- One of two halves, joined on the mid-plane, that form a car-charging plug's handle. This half carries the switch.
- Places in mm: (behind the front face, above the nose's axis).
- Nose: 43.8 across, with a key below, 4 wide. Its flange and retainer lie 2.5 to 8.5 behind the face.
- Latch: 10 wide, on a 3 × 24 pin at (42, 28); the handle limits it to 4.5°. Its spring, 5 across, stands at (82, 5).
- Microswitch: two 2.6 posts, 8.3 apart, centred on (66.5, 11.3).
- A soft grip, 72 long, slides over a cone of 34.5 to 33 that starts at (109, −13) and slopes 33° down. Behind it a clamp grasps a 21 neck with a 24 bead.
- Lead: 16 across, along the grip.
- Loads: 100 N tug on the lead; drops on paving.
- Sun, rain, 240 V inside. 4,000 a year.

Drops and live parts decide the material: polycarbonate V0 is tough and doesn't feed a flame. It must be a UV-stabilised grade, or the sun makes it brittle. With so many seats inside, the half is injection moulded, with 2.5 mm walls and ribs that draw straight out.

The front wall traps the nose's flange, and a notch for the key stops it turning. The latch's pin lies 6.7 mm deep in a boss in each half. A 100 N tug gives 50 / (3 × 6.7) = 2.5 MPa there. A 4 mm peg, braced by a rib, stops the pressed latch.

In the tail, two ribs have a bore of 15 mm for the 16 mm lead, so they bite its sheath between two screws. This half has the four bosses for tapping screws, 6.4 mm across, and two sockets for the switch's posts.

A tongue, 1.1 thick and 1.2 high, runs along parts of the rim and lines up the other half. A notch at the tail's end lets water out. The front wall under a sideways tug is to be tested.

The model, in build123d:

```python
"""Handle base."""

import functools
import math
from build123d import *

UP = (Align.CENTER, Align.CENTER, Align.MIN)
BELOW = (Align.CENTER, Align.MAX)
RIGHT = (Align.MIN, Align.CENTER)
DRAFT, SKIN_DRAFT, RING_DRAFT = 0.5, 1, 3  # ribs and bores, faces that show, shoulders of half-round pieces
LEAN, SKIN_LEAN, RING_LEAN = (math.tan(math.radians(a)) for a in (DRAFT, SKIN_DRAFT, RING_DRAFT))
ROOT_R, SLIP = 0.6, 0.1  # inside corners of the small mouldings, and the play of their pegs and pins
CLEAR = {3: 3.2, 4: 4.5, 5: 5.5, 10: 11}
TAPPING_PILOT, TAPPING_BOSS, TAPPING_SEAT = 2.4, 6.4, 6.2  # for 2.9 screws in plastics
LEAD_D = 16  # EV cable for 48 A, with 1.15 of insulation on 8.4 mm2 and 1.5 of sheath, is made no thinner
CATCH_V = 28
NOSE_D = 43.8
KEY_W, KEY_V = 4, 24.8
CRIMP_U = 18
SHELL_WALL, CARRIER_T = 2.5, 3
CARRIER = (22.1, 24.3)  # half axes of the retainer, and of the nose's flange below the axis
RETAINER_U = SHELL_WALL + CARRIER_T
GRIP_AT, GRIP_SLOPE = (109, -13), 33
HANDLE = [  # u, v, tilt, reach above, reach below, half width
    (-1, 0, 0, 36.5, 25, 27.5),
    (22, 0, 0, 37.5, 25, 27.5),
    (44, 0, 3, 37.5, 24.5, 26.5),
    (65, -1, 12, 33.5, 23.5, 24.5),
    (87, -4, 24, 26, 22.5, 22),
    (*GRIP_AT, GRIP_SLOPE, 19.5, 19, 19),
]
PANEL = [(26, -4), (62, -4), (67, -1), (67, 10), (62, 13), (26, 15)]  # sunk label field
FLUTE = [[(69, 8), (91, 3), (114, -10)], [(69, -1), (89, -5), (110, -17)]]
PANEL_DEEP = 0.8
NECK_D, NECK_L = 36, 3  # the sunk ring between head and grip
RIB_T, THIN_RIB, RIB_DEEP, RIB_OPENING = 1.5, 1.2, 28, 40
LAP, LAP_H, LAP_PLAY = (1.3, 2.4), 1.2, 0.1  # the tongue lies between these depths under the skin
LAP_RUNS = [((29, 15), (91, 45)), ((12, -35), (40, -15)), ((52, -35), (91, -15))]
TAIL_D, TAIL_NECK, TAIL_BEAD, BEAD_AT, BEAD_L = (34.5, 33), 21, 24, 4, 3
TAIL_KEY, TAIL_RIBS, TAIL_BORE, DRAIN = (18, 4, 1.2), (6, 38), LEAD_D + 0.6, (5, 7, 3)
CORD_GRIP_AT, CORD_GRIP_PITCH, CORD_GRIP_BORE = 55, (14, 25.5), LEAD_D - 1  # two ribs bite the sheath between two screws
HEAD_SCREWS, PILOT_DEPTHS = [(19, 18.5), (46, -17.5)], (20, 13.5, 8, 8)
GRIP_L = 72
TAIL_L = GRIP_L - ROOT_R
CLAMP_L = 15
LATCH_W = 10
LATCH_PIVOT = (42, 28)
LATCH_TURN = 4.5
PIN_D = 3
PIN_L = 24
LATCH_REST, LATCH_CHEEK = CATCH_V + 0.4, LATCH_W / 2 + 0.3
SPRING_U = 82
SPRING_V = 5
SPRING_CAGE = 4  # the square between the four rib edges round the spring
PAD_U, PAD_V = 70, 20.5  # the latch presses the microswitch by 2.2; it opens at 0.5, and the hook lets go at 1.5
HEEL, HEEL_PEG, HEEL_RIB = (100, 9), 4, 9  # where the pressed latch meets its stop
MICRO = (13.3, 10.1, 5.4)
MICRO_PITCH = 8.3
MICRO_PLUNGER = (3.5, 9.2)
MICRO_POST = (2.6, 5)
MICRO_AT = (PAD_U - MICRO_PLUNGER[0], PAD_V - MICRO_PLUNGER[1])


def across(u):
    """The plane square to the x axis at u; its own x and y are v and z."""
    return Plane.YZ.offset(u)


PORTS = (-1, 1)  # signs for a pair, one on either side of a centre
GRIP = Pos(*GRIP_AT) * Rot(0, 0, -GRIP_SLOPE)
SHELL_SCREWS = HEAD_SCREWS + [tuple((GRIP * Pos(CORD_GRIP_AT, i * CORD_GRIP_PITCH[1] / 2)).position)[:2] for i in PORTS]


def corners(sketch, *points):
    """The corners of a sketch that lie at these points."""
    return [sketch.vertices().sort_by_distance(point)[0] for point in points]


def pilot_hole(depth):
    """A cored hole for a 2.9 tapping screw, from z = 0 upward."""
    with BuildPart() as hole:
        Cone(TAPPING_PILOT / 2 + 0.05, TAPPING_PILOT / 2 - depth * LEAN, depth, align=UP)
    return hole.part


@functools.cache
def handle_body(inset=0.0):
    """Half the handle, above z = 0; with an inset it lies that far inside the skin and reaches past the parting."""
    wires, below = [], 1 if inset else 0
    for u, v, tilt, top, bottom, half in HANDLE:
        points = []
        for k in range(9):
            turn = math.pi * k / 8
            points.append(Vector(0, ((top if k < 4 else bottom) - inset) * math.cos(turn), (half - inset + below) * math.sin(turn) - below))
        leaning = [Vector(0, -0.03, i) * (half - inset + below) * math.pi / 8 for i in (1, -1)]  # draft at the parting
        skin = Edge.make_spline(points, leaning, parameters=list(range(9)), scale=False)
        wires.append(Pos(u, v) * Rot(0, 0, -tilt) * Wire([skin, Edge.make_line(points[-1], points[0])]))
    return Solid.make_loft(wires)


def end_wall(place, way):
    """A plane through a place that looks along its x (way = 1) or against it, and leans that way as it rises."""
    return Plane(place * Rot(0, way * (90 + DRAFT), 0))


def rib(length, thickness):
    """A rib that thickens from its tip at z = 0."""
    with BuildPart() as blade:
        with BuildSketch(Plane.XY.offset(RIB_DEEP).reverse()):
            Rectangle(length + 2 * RIB_DEEP * LEAN, thickness + 2 * RIB_DEEP * LEAN)
        extrude(amount=RIB_DEEP, taper=DRAFT)
    return blade.part


def heel_peg():
    """Where the peg stands that stops the pressed latch."""
    pivot = Vector(LATCH_PIVOT)
    return pivot + (Vector(HEEL[0], HEEL[1] - HEEL_PEG / 2) - pivot).rotate(Axis.Z, -LATCH_TURN)


@functools.cache
def handle_skin():
    """The outside of a handle half, solid: the head with its sunk fields, and the tail that lies in the grip."""
    (root, end), neck, bead, bead_at = (d / 2 for d in TAIL_D), TAIL_NECK / 2, TAIL_BEAD / 2, GRIP_L + BEAD_AT
    with BuildPart() as sunk:
        with BuildSketch(Plane.XY.offset(8)) as fields:
            Polygon(*PANEL, align=None)
            fillet(fields.vertices(), 3)
            with BuildLine():
                for line in FLUTE:
                    ThreePointArc(*line)
                for k in (0, -1):
                    Line(FLUTE[0][k], FLUTE[1][k])
            make_face()
        extrude(amount=RIB_DEEP, dir=(0, 0, 1))
        add(handle_body(PANEL_DEEP), mode=Mode.SUBTRACT)
    with BuildPart() as tail:  # with a key for the grip and a bead that the clamp grasps
        with BuildSketch() as section:
            Polygon((-NECK_L - 1, 0), (bead_at + BEAD_L + bead * RING_LEAN, 0), (bead_at + BEAD_L, bead), (bead_at + (bead - neck) * RING_LEAN, bead), (bead_at, neck),
                    (TAIL_L, neck), (TAIL_L - (end - neck) * RING_LEAN, end), (0, root), (-0.1, NECK_D / 2), (-NECK_L - 1, NECK_D / 2), align=None)
            fillet(corners(section, (bead_at, bead), (bead_at, neck), (TAIL_L, neck), (TAIL_L, end)), ROOT_R)
        revolve(axis=Axis.X, revolution_arc=180)
        with BuildSketch():
            Polygon((-1, 0), (-1, -root - TAIL_KEY[2]), (TAIL_KEY[0], 0.3 - root - TAIL_KEY[2]), (TAIL_KEY[0], 0), align=None)
        extrude(amount=TAIL_KEY[1] / 2, taper=SKIN_DRAFT)
    with BuildPart() as skin:
        add(handle_body())
        split(bisect_by=end_wall(Pos(0, 0), 1))
        split(bisect_by=end_wall(GRIP * Pos(-NECK_L, 0), -1))
        add(sunk.part, mode=Mode.SUBTRACT)
        add(GRIP * tail.part)
    return skin.part


def handle_room(base):
    """The inside of a handle half, less its ribs and bosses. The base carries the microswitch and the screws' threads, the cover their heads."""
    wall, grow, (root, end) = SHELL_WALL, RIB_DEEP * LEAN, (d / 2 - SHELL_WALL for d in TAIL_D)
    boss, slack = TAPPING_BOSS / 2 if base else TAPPING_SEAT / 2 + RIB_T, CARRIER[1] * LEAN
    posts = [(MICRO_AT[0] + i * MICRO_PITCH / 2, MICRO_AT[1], MICRO[2] / 2) for i in PORTS]
    with BuildPart() as ribs:
        with Locations((RETAINER_U + CARRIER_T + slack + RIB_T / 2, -3)):  # behind the retainer
            add(rib(RIB_T, 52))
        with Locations(across(0)):
            Cylinder(RIB_OPENING / 2, CRIMP_U, align=UP, mode=Mode.SUBTRACT)
        with Locations([GRIP * Pos(CORD_GRIP_AT + i * CORD_GRIP_PITCH[0] / 2, 0) for i in PORTS]):  # cord grip
            add(rib(RIB_T, CORD_GRIP_BORE + 2 * RIB_T))
            Cylinder(CORD_GRIP_BORE / 2, 3 * RIB_T, rotation=(0, 90, 0), mode=Mode.SUBTRACT)
        with Locations([GRIP * Pos(w, 0) for w in TAIL_RIBS]):  # brace the tail under the hand, and guide the sheath
            add(rib(THIN_RIB, TAIL_NECK))
            Cylinder(TAIL_BORE / 2, 3 * RIB_T, rotation=(0, 90, 0), mode=Mode.SUBTRACT)
        with Locations(SHELL_SCREWS):
            Cone(boss, boss + grow, RIB_DEEP, align=UP)
        with Locations(Vector(HEAD_SCREWS[1]) - (0, boss)):  # ties the lower boss to the wall
            add(rib(RIB_T + 1, 4))
        with Locations((*LATCH_PIVOT, LATCH_CHEEK)):
            Cone(TAPPING_BOSS / 2, TAPPING_BOSS / 2 + grow, RIB_DEEP, align=UP)
        with Locations(heel_peg()):
            Cone(HEEL_PEG / 2, HEEL_PEG / 2 + grow, RIB_DEEP, align=UP)
        with Locations(heel_peg() + (0, -HEEL_RIB / 2, LATCH_CHEEK + 0.5)):  # braces the peg against the thumb, clear of the cores
            add(rib(RIB_T, HEEL_RIB))
        with Locations((SPRING_U, SPRING_V - RIB_T / 2)):  # seat of the spring
            add(rib(SPRING_CAGE + 2 * RIB_T + 0.4, RIB_T))
        with Locations([(SPRING_U + i * (SPRING_CAGE + RIB_T) / 2, SPRING_V + 1, SPRING_CAGE / 2) for i in PORTS]):  # their edges cage its end
            add(rib(RIB_T, 4))
        if base:  # the microswitch's posts stand in two bosses, and a pad in the cover keeps them there
            with Locations(posts):
                Cone(MICRO_POST[0] / 2 + THIN_RIB, MICRO_POST[0] / 2 + THIN_RIB + grow, RIB_DEEP, align=UP)
        else:
            with Locations((*MICRO_AT, MICRO[2] / 2 + 2 * LAP_PLAY)):
                add(rib(10, RIB_T))
    with BuildPart() as tail:
        with BuildSketch() as section:
            Polygon((-NECK_L - wall - 1, 0), (TAIL_L - wall + 0.3, 0), (TAIL_L - wall + 0.3 - end * RING_LEAN, end), (-NECK_L - wall - 1, root), align=None)
            fillet(corners(section, (TAIL_L, end)), ROOT_R)
        revolve(axis=Axis.X, revolution_arc=180)
    with BuildPart() as room:
        add(handle_body(wall))
        split(bisect_by=end_wall(Pos(wall - slack, 0), 1))
        split(bisect_by=end_wall(GRIP * Pos(-NECK_L - wall, 0), -1))
        add(GRIP * tail.part)
        add(ribs.part, mode=Mode.SUBTRACT)
        with Locations(LATCH_PIVOT):
            Cylinder((PIN_D + SLIP) / 2, PIN_L / 2 + 0.2, align=UP)
            add(pilot_hole(PIN_L / 2 + 3))
        if base:
            with Locations(posts):
                Cylinder((MICRO_POST[0] + SLIP) / 2, MICRO_POST[1] + 1, align=UP)
                add(pilot_hole(16))  # cored to the wall
        for place, depth in zip(SHELL_SCREWS, PILOT_DEPTHS):
            with Locations(place):
                if base:
                    add(pilot_hole(depth))
                else:
                    Cylinder(CLEAR[3] / 2, wall, align=UP)
    return room.part


def handle_openings():
    """Notches in a half's rim: for the nose and its key, the latch's arm and button, the lead, and the drain."""
    with BuildPart() as openings:
        with Locations(across(-1)):
            Cylinder(NOSE_D / 2 + 0.15, SHELL_WALL + 1.5, align=UP)
        with Locations(GRIP * across(TAIL_L - SHELL_WALL - 1).location):
            Cylinder(TAIL_BORE / 2, CLAMP_L, align=UP)
        split(bisect_by=Plane.XY)
        with BuildSketch():
            with Locations((-1, -KEY_V)):
                Rectangle(SHELL_WALL + 1.2, 8, align=RIGHT)
        extrude(amount=KEY_W / 2 + 0.1, taper=DRAFT)
        with BuildSketch():
            Polygon((-1, LATCH_REST), (27, LATCH_REST), (27, 42), (-1, 42), align=None)
            Polygon((93.5, 15), (109, 3), (111, 15), (111, 26), (93.5, 26), align=None)
        extrude(amount=LATCH_CHEEK, taper=DRAFT)
        with BuildSketch():
            with Locations(GRIP * Pos(TAIL_L - 1.5, -TAIL_NECK / 2 - 1)):
                Rectangle(*DRAIN[:2], align=BELOW)
        extrude(amount=DRAIN[2] / 2, taper=DRAFT)
    return openings.part


def handle_lap(outer, inner, play):
    """Strips along the parting, between two depths under the skin."""
    with BuildSketch() as lap:
        for inset, mode in ((outer, Mode.ADD), (inner, Mode.SUBTRACT)):
            add(Face(Pos(0, 0, 1) * handle_body(inset).faces().sort_by(Axis.Z)[0].outer_wire()), mode=mode)
        with BuildSketch(mode=Mode.INTERSECT):
            for (u0, v0), (u1, v1) in LAP_RUNS:
                with Locations((u0 - play, v0)):
                    Rectangle(u1 - u0 + 2 * play, v1 - v0, align=Align.MIN)
    return lap.sketch


def handle_tongue():
    with BuildPart() as tongue:
        extrude(handle_lap(*LAP, 0), amount=LAP_H, dir=(0, 0, -1))
    return tongue.part


with BuildPart() as base:
    add(handle_skin())
    for hollow in (handle_room(base=True), handle_openings()):
        add(hollow, mode=Mode.SUBTRACT)
    add(handle_tongue())
    mirror(about=Plane.XY, mode=Mode.REPLACE)

result = base.part
```
